The rewind spring of a lifeline lies in an open cup on the side of the rope drum. A cover has to keep the spring's coils in and coarse dirt out, and it turns with the drum.

Requirements, with heights from the cup's rim:
- The rim is about 112 mm inside and 115 mm outside. The spring's edge lies 0.3 mm below it.
- A fixed shaft of 17.95 mm passes through the middle.
- A fixed steel frame plate, 40 mm wide, stands 1.8 mm above the rim. It runs from the shaft outward past the rim.
- The drum's light end thrust toward the frame goes through this part, over 20 turns each way, without grease.
- Dust, rain, -30 to 55 °C.
- 20,000 a year, and fitting should take one movement.

There is 1.8 mm between a turning rim and a fixed frame, and the cover has to rub on that frame dry. Acetal does this well, and an injection-moulded disc gated at its rim needs no further work.

The disc is 115.2 mm across, so it rests on the cup's whole rim, and 1.2 mm thick. Round the 18.5 mm bore a low boss brings it to 1.5 mm. The frame therefore touches only a ring of about 26 mm diameter, where the rubbing speed and drag are least, and the wide disc stays clear of it.

The boss leaves 0.3 mm to the frame. That lets the drum turn freely, and it also makes fasteners needless: the lid can't lift further than that, and the shaft keeps it centred. It is laid on, and the frame shuts it in.

The model, in CadQuery:

```python
"""Spring lid."""

import cadquery as cq

CUP_R = 55
CUP_WALL = 3
CUP_TOP = 43.2
LID_T = 1.2
JOURNAL_D = 18
FRONT_Z = 45

r, bore, boss = CUP_R + CUP_WALL - 0.4, JOURNAL_D / 2 + 0.25, FRONT_Z - CUP_TOP - 0.3

result = (
    cq.Workplane("XZ")
    .polyline([(bore, 0), (r, 0), (r - 0.1, LID_T), (14, LID_T), (13, boss), (bore, boss)])
    .close()
    .revolve(360, (0, 0, 0), (0, 1, 0))
    # the upper outer rim
    .edges("%CIRCLE")
    .edges(cq.selectors.RadiusNthSelector(-2))
    .fillet(0.5)
)
```
